A coil spring pushes a lifter's suction cup down onto the sheet. It needs a ledge at the foot of the cup's stem.

- The spring is 31 mm outside, of 3 mm wire, with a ground end. It presses down with 54 to 116 N.
- The ledge is held between the stem's foot above, 23.8 mm across, and the shoulder of a stud below, 16 mm across. The stud's M12 shank passes through it; for the first 4 mm above the shoulder the shank is turned down to 9.4 mm.
- The stud's shoulder is 22.5 mm above the centre about which the cup tilts, by 12° every way. The cup's upper face, 18.5 mm above that centre, must not touch the ledge.
- The spring must stand on its full ring.
- Indoor air, dust, some oil.
- 900 a year.

A flat washer does this job, so it is laser-cut from S235 sheet, tumbled to take off the burr, and zinc-plated.

The outside is 31 mm, the same as the spring. With the washer on centre, that supports the whole coil, and it is close to the limit. At 12° the edge dips to 18.8 mm above the tilt centre, 0.3 mm clear of the cup. A 34 mm washer would dip to 18.5 mm and rub.

The bore is 12.5 mm, to pass the M12 thread, but it doesn't centre the washer. Once in place, the washer lies round the 9.4 mm part of the shank and, left to itself, can sit 1.55 mm off centre. Its edge then dips to 18.46 mm at 12° and rubs on the cup, and on one side half the spring's wire overhangs. So the washer is fitted with an assembly sleeve, bored 24 mm for the stem's foot and 31.3 mm for the washer. It keeps the washer within 0.25 mm of centre while the stud is tightened, which leaves 0.2 mm clear of the cup, and then lifts off over the stem, before the spring goes on.

The stem bears on a wider ring above than the stud does below, so tightening tends to dish the washer. I use 3.04 mm sheet to keep it flat. The spring adds little: 116 N acts 6 mm outside the stud's shoulder, which bends the washer to about 9 MPa.

The model, in CadQuery:

```python
"""Spring seat. z = 0 is its underside, on the stud's shoulder, 22.5 mm above the tilt centre."""

import cadquery as cq

CAP_T = 3.04
LIP_Z = 40
BEAM_Z = LIP_Z + 232
SLIDER_W = 88.9
BAR_W = 50.8
BAR_Z = BEAM_Z - SLIDER_W / 2 - BAR_W / 2
GUIDE_H = 60
BUSH_T = 1.5
NECK_TOP = 45
SHANK = 12
STEM_Z = LIP_Z + NECK_TOP + CAP_T
SEAT_OFFSET = GUIDE_H / 2 + BUSH_T + CAP_T
LOWER = dict(od=31, wire=3, coils=12, fitted=BAR_Z - SEAT_OFFSET - STEM_Z, free=97)  # 3.1 N/mm, seats the cup
outside = LOWER["od"]
inside = SHANK + 0.5  # passes the M12 thread; the washer is centred as it is fitted, not by its bore
high = CAP_T

sleeve = cq.Workplane("XY").circle(outside / 2).circle(inside / 2).extrude(high)

result = sleeve
```
